Each end of a spreader's handlebar needs a hand grip, so 40,000 a year. The bar is a 22 mm round tube, powder coated, open at its end, and straight for the last 110 mm before a bend.

The user pushes with about 50 N per hand and sometimes leans with 75 N per hand, in wet gloves or bare hands dusty with salt. The grip must not turn or creep along the bar, should cover the tube's sharp end, and has to go on by hand push at the assembly bench. It may stand no more than 5 mm past the bar's end, as the machine has to pass narrow gates.

A soft sleeve that is stretched over the bar holds by its own squeeze and needs no glue. I mould it in TPE with a 21 mm bore, so the 22 mm bar stretches it by about 5%.

It covers 105 mm of the 110 mm straight, enough for a gloved hand without reaching the bend. A 3 mm end wall covers the tube's edge. A 5 mm hole in that wall lets air out while the grip is pushed on.

The body is 28 mm across, with twelve shallow flutes for wet hands. A flange at the inner end, 33 mm across, stops the hand from sliding inward, and a slight bead marks the outer end.

The mould parts along the length, and one slide forms bore and vent.

The model, in CadQuery:

```python
"""Grip."""

import cadquery as cq

BAR = 22
GRIP_L, GRIP_D, GRIP_END, GRIP_FLANGE, GRIP_FLANGE_D, FLUTES = 108, 28, 3, 3, 33, 12


def outline(corners):
    """A sketch from corners (x, y) or (x, y, radius)."""
    points = [c[:2] for c in corners]
    face = cq.Sketch().polygon(points + points[:1])
    for x, y, radius in (c for c in corners if len(c) == 3):
        face = face.reset().vertices(cq.selectors.NearestToPointSelector((x, y, 0))).fillet(radius)
    return face.reset()


def turned(corners):
    """A solid about Z from corners (r, z) or (r, z, radius)."""
    return cq.Workplane("XZ").placeSketch(outline(corners)).revolve(360, (0, 0, 0), (0, 1, 0))


bore, r, end = BAR / 2 - 0.5, GRIP_D / 2, GRIP_L - GRIP_END  # the bore is stretched over the bar
grip = turned([(bore, 0), (GRIP_FLANGE_D / 2, 0, 1), (GRIP_FLANGE_D / 2, GRIP_FLANGE, 1), (r, GRIP_FLANGE + 1.5, 2), (r, end - 1),
               (r + 0.6, end, 1), (r + 0.6, GRIP_L, 1.5), (2.5, GRIP_L), (2.5, end), (bore, end)])
flutes = (
    cq.Workplane("XY", origin=(0, 0, 8))
    .polarArray(r + 0.9, 180 / FLUTES, 360, FLUTES)
    .circle(1.6)
    .extrude(end - 12)
)

result = grip.cut(flutes)
```
